Seven of these pistons work in each car air-conditioning compressor, 3.5 million a year, in 32 mm bores whose axes lie 41 mm from the shaft. A rotating plate, 5.5 mm thick and 50 mm in radius, tilts by up to 19 degrees and moves each piston by 28.2 mm through two shoes with spherical domes of 9 mm radius that share one centre on the piston's axis. From that centre the crown must end 55 mm to the rear, its last 6 mm being a separate welded cap with a 25 mm bore in its skirt, and nothing may reach more than 14 mm to the front; the housing around has a 57.5 mm radius about the shaft and may be used to stop the piston spinning. Gas pushes with 2 kN, and at 6,000 rpm inertia pulls with up to 500 N once a turn.

At 6,000 rpm the piston sees 628² × 14.1 mm = 5,570 m/s², so mass matters most. I forge it in 6061-T6 and bore the barrel out to 25 mm, which leaves a 3.5 mm wall; the welded cap closes it. The barrel is 31.94 mm, ground and coated with PTFE.

The plate's rim passes through a 13 mm gap. Two pockets on one sphere of 9.02 mm radius hold the shoes. The bridge round the rim starts 10 mm from the axis and clears the plate's edge by 1 mm.

The bridge is the weak point, since the inertia pull bends it. Wings widen it to about 24 mm and run on into the barrel, and the inner corners have 3.5 mm fillets. I estimate 114 MPa against a fatigue limit of about 118, so it needs an endurance run at full speed.

The wings' back is milled to a 57 mm radius about the shaft. It slides along the housing with 0.5 mm of play and keeps the piston from spinning.

The part in FreeCAD (millimetres):

```python
"""Piston."""

import math

import FreeCAD as App
import Part
from FreeCAD import Vector

BORE = 32
PITCH_R = 41
FORGE_STOCK = 1
PISTON_D, PISTON_L, BARREL_END, FOOT_L, HALF_GAP, BRIDGE_X, WING_R = 31.94, 55, 9, 13.2, 6.5, 10, 57
BRIDGE_FILLET, WING_END = 3.5, 6.5  # behind their end the wings are turned down with the barrel, to enter the bore
HOLLOW_D = 25
HOLLOW_L = 40
CAP_L = 6
SHOE_R = 9
SHOE_PLAY = 0.02

ORIGIN = Vector(0, 0, 0)
X_AXIS = Vector(1, 0, 0)
Z_AXIS = Vector(0, 0, 1)


def outline(corners, inset=0, y=0):
    """A flat outline through (x, z, fillet), counterclockwise, drawn in by inset."""
    points = [Vector(x, y, z) for x, z, fillet in corners]
    count = len(points)
    bends = []
    for i in range(count):
        fillet = corners[i][2]
        u = (points[i] - points[i - 1]).normalize()
        v = (points[(i + 1) % count] - points[i]).normalize()
        inward = Vector(-u.z - v.z, 0, u.x + v.x)
        corner = points[i] + inward * (inset / (1 + u.dot(v)))
        if not fillet:
            bends.append((corner, None, corner))
            continue
        turn = math.atan2(u.x * v.z - u.z * v.x, u.dot(v))
        r = fillet - math.copysign(inset, turn)
        length = r * math.tan(abs(turn) / 2)
        middle = corner + (v - u).normalize() * (r / math.cos(turn / 2) - r)
        bends.append((corner - u * length, middle, corner + v * length))

    edges = []
    for i, (start, middle, end) in enumerate(bends):
        if middle is not None:
            edges.append(Part.Arc(start, middle, end).toShape())
        edges.append(Part.LineSegment(end, bends[(i + 1) % count][0]).toShape())
    return Part.Wire(edges)


def piston_forging():
    """The origin is the centre of the shoes; x points away from the shaft."""
    def both_ways(corners, half_width):
        inset = half_width * math.tan(math.radians(3))
        sections = [
            outline(corners, inset, -half_width),
            outline(corners),
            outline(corners, inset, half_width),
        ]
        return Part.makeLoft(sections, True, True)

    height = FOOT_L + BARREL_END + 4
    slot = Part.Wire([
        Part.LineSegment(Vector(0, -7.5, -FOOT_L), Vector(10, -7.5, -FOOT_L)).toShape(),
        Part.Arc(Vector(10, -7.5, -FOOT_L), Vector(17.5, 0, -FOOT_L), Vector(10, 7.5, -FOOT_L)).toShape(),
        Part.LineSegment(Vector(10, 7.5, -FOOT_L), Vector(0, 7.5, -FOOT_L)).toShape(),
        Part.Arc(Vector(0, 7.5, -FOOT_L), Vector(-7.5, 0, -FOOT_L), Vector(0, -7.5, -FOOT_L)).toShape(),
    ])
    foot = Part.Face(slot).extrude(Vector(0, 0, height))
    # the seam lies outside the slot
    disc = Part.makeCylinder(BORE / 2 - 0.6, height, Vector(0, 0, -FOOT_L)).rotated(ORIGIN, Z_AXIS, 180)
    bridge = [
        (-3, -FOOT_L, 0),
        (17, -FOOT_L, 0),
        (17, 15, 0),
        (-9, 15, 0),
        (-9, HALF_GAP, 0),
        (BRIDGE_X, HALF_GAP, BRIDGE_FILLET),
        (BRIDGE_X, -HALF_GAP, BRIDGE_FILLET),
        (-9, -HALF_GAP, 0),
        (-9, 6 - FOOT_L, 0),
    ]
    piston = foot.common(disc).common(both_ways(bridge, 8))

    # wings that back the bridge, run along the housing and keep it from spinning
    x0, x1, z0, z1 = BRIDGE_X + 0.3, 18, 0.3 - FOOT_L, BARREL_END + 3
    wing = [(x0, z0, 1.5), (x1, z0, 1.5), (x1, z1, 1.5), (x0, z1, 1.5)]
    housing = Part.makeCylinder(WING_R + FORGE_STOCK, 40, Vector(-PITCH_R, 0, -20))
    wings = both_ways(wing, 12).common(housing)

    r, top = BORE / 2 + FORGE_STOCK, PISTON_L - CAP_L + FORGE_STOCK
    profile = outline([(0, BARREL_END - 0.7, 0), (r, BARREL_END + 1, 1.5), (r, top, 1.5), (0, top + 1.5, 0)])
    barrel = Part.Face(profile).revolve(ORIGIN, Z_AXIS, 360)
    return piston.fuse(wings).fuse(barrel).removeSplitter()


turning = Part.Face(Part.makePolygon([
    Vector(PISTON_D / 2, 0, WING_END),
    Vector(PISTON_D / 2, 0, PISTON_L - CAP_L),
    Vector(HOLLOW_D / 2, 0, PISTON_L - CAP_L),
    Vector(HOLLOW_D / 2, 0, PISTON_L - HOLLOW_L),
    Vector(0, 0, PISTON_L - HOLLOW_L),
    Vector(0, 0, 60),
    Vector(22, 0, 60),
    Vector(22, 0, WING_END),
    Vector(PISTON_D / 2, 0, WING_END),
])).revolve(ORIGIN, Z_AXIS, 360)

# the wings' back, cut true to the barrel
shaft = Vector(-PITCH_R, 0, -FOOT_L)
wing_back = (
    Part.makeCylinder(WING_R + 2 * FORGE_STOCK, FOOT_L + WING_END, shaft)
    .cut(Part.makeCylinder(WING_R, FOOT_L + WING_END, shaft))
    .rotated(shaft, Z_AXIS, 180)  # the seam lies away from the wings
)

# two pockets on one sphere
pockets = (
    Part.makeSphere(SHOE_R + SHOE_PLAY)
    .rotated(ORIGIN, X_AXIS, 90)  # poles and seam lie in the gap
    .common(Part.makeBox(14, 20, 20, Vector(-7, -10, -10)))
)

result = piston_forging().cut(turning).cut(wing_back).cut(pockets).removeSplitter()
Part.show(result)
```
